Close the front end of a robot's floor track with one piece. It ties the two side beams together, shuts the gap under the covers and backs up the end buffer.

Measure from the track's centre line and the floor. The beams end in steel plugs with M16 threads 299 and 355 mm to either side, at heights of 103 and 207 mm. The beams' undersides lie at 75 mm. The sheet covers' outer faces are 388 mm from the centre, and their tops 388 mm up. Under each cover's top lies a loose 20 mm square bar, held by two M8 screws 322 and 364 mm out, at 375 mm height.

A buffer bracket with its own floor screws stands against the inner face, 72 mm off centre. In a collision it may press with about 4 kN. People walk past the outside, so no sharp edges. One per track, 200 tracks yearly.

Everything here lies in one plane, so a flat laser-cut plate of S235 does all three jobs. It measures 776 × 313 mm and ends flush with the covers and the beams' undersides.

The collision sets the thickness. If the bracket's floor screws gave no help, the plate would bend between the inner M16 screws, 598 mm apart: 4,000×0.598/4 = 598 Nm. At 12 mm thick that is 598,000/(313×12²/6) = 80 MPa, about a third of yield.

Eight 17.5 mm holes take the M16 screws and four 9 mm holes the M8 screws for the bars. Normal clearance lets the plate settle against both beams.

The corners are rounded to 4 mm. The plate is too large to tumble with small parts, so its cut edges are brushed to a 0.3 mm chamfer before painting.

The model, in CadQuery:

```python
"""End plate."""

import cadquery as cq

BEAM_W = 120
BEAM_H = 160
BEAM_Y, BEAM_Z = 325, 155
BEAM_OUT = BEAM_Y + BEAM_W / 2
BEAM_LOW = BEAM_Z - BEAM_H / 2
COVER_T = 3
COVER_TOP = 388
END_T = 12
EDGE_BREAK = 0.3  # brushed off the cut edges of sheet that is too large to tumble
END_BOLTS = [(y, z) for y in (-26, 30) for z in (-52, 52)]
LIP_SCREW_YS, LIP_BLOCK = (322, 364), 20
CLEAR = {3: 3.4, 4: 4.5, 5: 5.5, 6: 6.6, 8: 9, 10: 11, 12: 13.5, 16: 17.5, 20: 22}

END_SCREWS = [(side * (BEAM_Y + y), BEAM_Z + z) for side in (-1, 1) for y, z in END_BOLTS]
LIP_Z = COVER_TOP - COVER_T - LIP_BLOCK / 2
LIP_SCREWS = [(side * y, LIP_Z) for side in (-1, 1) for y in LIP_SCREW_YS]

result = (
    cq.Workplane("YZ", origin=(0, 0, (BEAM_LOW + COVER_TOP) / 2))
    .rect(2 * (BEAM_OUT + COVER_T), COVER_TOP - BEAM_LOW)
    .extrude(END_T)
    .edges("|X")
    .fillet(4)
    .faces("<X or >X")
    .edges()
    .chamfer(EDGE_BREAK)
    .faces(">X")
    .workplane(origin=(0, 0, 0))
    .pushPoints(END_SCREWS)
    .hole(CLEAR[16])
    .pushPoints(LIP_SCREWS)
    .hole(CLEAR[8])
)
```
